An 85 g camera unit hangs on four rubber mounts, and this plate ties the mounts to the unit's base. Origin: centre of the base's underside, on which the plate lies flat.
- Rubber mounts at (±18.7, ±15.8) mm. Each has a neck 4.7 mm in diameter and 1 mm long between wider shoulders, and is pulled in by hand. The shoulder on the base's side is 1.4 mm thick and lies in a recess 2.2 mm deep in the base.
- M1.6 threads in the base at (±23.9, ±5) mm. Nothing may stand proud on the mount side; the screws have 2.4 mm flat heads.
- A rubber cable seal at (0, 6) mm has a 5.4 mm nose that passes through and a 7 mm flange that must be pressed home.
- A 1.5 mm air vent at (8, -12) mm must stay open.
- Load: 3 g in any direction, about 0.6 N a mount.
- Outdoors, wet, -10 to +50 C.
- Room: 75 x 50 mm. Quantity: 20,000 a year.

At 0.6 N a mount strength is no issue. The 1 mm neck sets the thickness, so this is a flat stamping in 1 mm 5052 aluminium, which resists weather and is anodised.

The eyes are 4.6 mm for a 4.7 mm neck, so the rubber sits without rattle. Each eye has a 1 mm slit out to the edge. Rounded lobes leave at least 2.6 mm of metal beside the eyes, apart from the slit. The long sides are hollowed between the lobes, and the plate measures 56.6 x 42 mm overall.

Four 1.8 mm holes are countersunk at 90 degrees to 2.5 mm, so the screw heads finish below the face.

The cable hole is 5.6 mm. It passes the seal's nose with 0.1 mm all round and bears on the 7 mm flange, so the plate's own screws clamp the seal. A 2.5 mm window leaves the vent free even if the plate sits slightly off.

The model, in FreeCAD:

```python
"""Damper plate. Its origin lies in the face toward the mounts, where the screws are countersunk; the base's underside is at z = PLATE_T."""

import math
import FreeCAD as App
import Part
from FreeCAD import Vector

PLATE_T = 1.0
CLEAR_D = 1.8
SINK_D = 2.5  # 90 degree countersink for a 2.4 mm head
PLATE_SCREW = (23.9, 5)
LEAD_AT = (0, 6)
GROMMET_NOSE_D = 5.4
VENT_AT = (8, -12)
DAMPER_AT = (18.7, 15.8)
PLATE_CORNERS = [(28.3, 9.5, 25), (20.8, 22.4, 4.5), (7.5, 15.8, 26)]  # x, y and radius, in one quarter
EYE_D, SLIT_W, SLIT_ANGLE, SLIT_L = 4.6, 1, 45, 7
VENT_WINDOW_D = 2.5


def sin(degrees):
    return math.sin(math.radians(degrees))


def cos(degrees):
    return math.cos(math.radians(degrees))


def four(x, y):
    """A place and its mirror images in the other three quarters."""
    return [(x, y), (-x, y), (-x, -y), (x, -y)]


def plate_outline():
    """Corners (x, y, radius) of the plate: bowed ends, four lobes and hollow sides."""
    half = PLATE_CORNERS + [(-x, y, r) for x, y, r in reversed(PLATE_CORNERS)]
    return half + [(-x, -y, r) for x, y, r in half]


def eye_slits():
    """Both ends of the slit that opens each eye to its lobe's edge."""
    x, y = DAMPER_AT
    return list(zip(four(x, y), four(x + SLIT_L * cos(SLIT_ANGLE), y + SLIT_L * sin(SLIT_ANGLE))))


def rounded_wire(corners):
    """Closed wire through the corners (x, y, radius), each rounded to its radius."""
    points = [Vector(x, y, 0) for x, y, _ in corners]
    arcs = []
    for i, (_, _, r) in enumerate(corners):
        p = points[i]
        to_last = (points[i - 1] - p).normalize()
        to_next = (points[(i + 1) % len(points)] - p).normalize()
        half_angle = to_last.getAngle(to_next) / 2
        setback = r / math.tan(half_angle)
        middle = (to_last + to_next).normalize() * (r / math.sin(half_angle) - r)
        arcs.append((p + to_last * setback, p + middle, p + to_next * setback))
    edges = []
    for i, (start, middle, end) in enumerate(arcs):
        edges.append(Part.Arc(start, middle, end).toShape())
        edges.append(Part.LineSegment(end, arcs[(i + 1) % len(arcs)][0]).toShape())
    return Part.Wire(edges)


def plate_blank():
    blank = Part.Face(rounded_wire(plate_outline())).extrude(Vector(0, 0, PLATE_T))
    for eye, end in eye_slits():
        angle = math.degrees(math.atan2(end[1] - eye[1], end[0] - eye[0]))
        place = App.Placement(Vector(*eye, 0), App.Rotation(Vector(0, 0, 1), angle))
        hole = Part.makeCylinder(EYE_D / 2, PLATE_T + 2, Vector(0, 0, -1))
        slit = Part.makeBox(SLIT_L, SLIT_W, PLATE_T + 2, Vector(0, -SLIT_W / 2, -1))
        for tool in (hole, slit):
            tool.Placement = place * tool.Placement
            blank = blank.cut(tool)
    return blank


plate = plate_blank()
for (x, y), radius in [(LEAD_AT, GROMMET_NOSE_D / 2 + 0.1), (VENT_AT, VENT_WINDOW_D / 2)]:
    plate = plate.cut(Part.makeCylinder(radius, PLATE_T + 2, Vector(x, y, -1)))
for x, y in four(*PLATE_SCREW):
    plate = plate.cut(Part.makeCylinder(CLEAR_D / 2, PLATE_T + 2, Vector(x, y, -1)))
    plate = plate.cut(Part.makeCone(SINK_D / 2, CLEAR_D / 2, (SINK_D - CLEAR_D) / 2, Vector(x, y, 0)))

result = plate.removeSplitter()
Part.show(result)
```
